Two plates at the front of a child's sweeping robot stand on edge, radially, and hold its printed card band in shape; that makes 200,000 a year, and plastic is ruled out. Taking radii from the drum's centre and heights from the underside of the sweeping pad, each plate locks by hand into a 2.85 mm plywood deck of 47 mm radius, whose underside is at 41 mm and whose 2.75 mm slot ends at radius 38.5 mm, and meets the band's inner face at radius 49 mm between heights 12 and 46 mm. The pad's carrier turns beneath with its arms up to 4.8 mm high, and the plates bear no more than the band and a child's grip on it.

A flat plate with one slot is enough, so it is laser cut from the deck's 2.85 mm plywood.

It is 19 mm wide, from radius 30 to 49 mm, and its straight outer edge gives the band a full-height line to be taped to. At 45 mm tall it runs from height 7 to 52 mm. That leaves 2.2 mm over the turning arms, covers the whole band, and puts 8 mm of plate above the deck to steady the joint.

The slot enters from the inner edge, centred 35.4 mm above the foot, and is 8.5 mm deep. It bottoms on the end of the deck's slot just as the outer edge reaches the band, and leaves 10.5 mm of wood behind it. Its width of 2.75 mm gives a push fit without glue, with a 0.4 mm lead-in. The four corners are rounded to 3 mm for small hands.

CAD program (build123d, mm):

```python
"""Upright. Origin at the foot of the inner edge; x outward, y up."""

import math
from build123d import *

LEAD = 0.4
BAND_R = 50
BAND_T = 1
BAND_IN = BAND_R - BAND_T
PLY = 2.85  # nominal 3 mm basswood plywood
SLOT = PLY - 0.1  # push fit without glue
DECK_Z = 41  # underside
LAP_R = 38.5  # where the slots of deck and upright bottom on each other
UPRIGHT_W, UPRIGHT_H, UPRIGHT_R = 19, 45, 3
UPRIGHT_Z = 7


def lap_slot(mouth, bottom):
    """Half of a cross-lap along x, with a lead-in at its mouth."""
    way = math.copysign(1, bottom - mouth)
    side = [(mouth - way, SLOT / 2 + LEAD + 1), (mouth + way * LEAD, SLOT / 2), (bottom, SLOT / 2)]
    points = side + [(x, -y) for x, y in reversed(side)]
    return points if way < 0 else points[::-1]


DECK_LEVEL = DECK_Z + PLY / 2 - UPRIGHT_Z  # the middle of an upright's slot, over its foot
UPRIGHT_IN = BAND_IN - UPRIGHT_W

with BuildPart() as upright:
    with BuildSketch() as outline:
        Rectangle(UPRIGHT_W, UPRIGHT_H, align=(Align.MIN, Align.MIN))
        fillet(outline.vertices(), UPRIGHT_R)
        with Locations((0, DECK_LEVEL)):
            Polygon(*lap_slot(0, LAP_R - UPRIGHT_IN), align=None, mode=Mode.SUBTRACT)
    extrude(amount=PLY)

result = upright.part
```
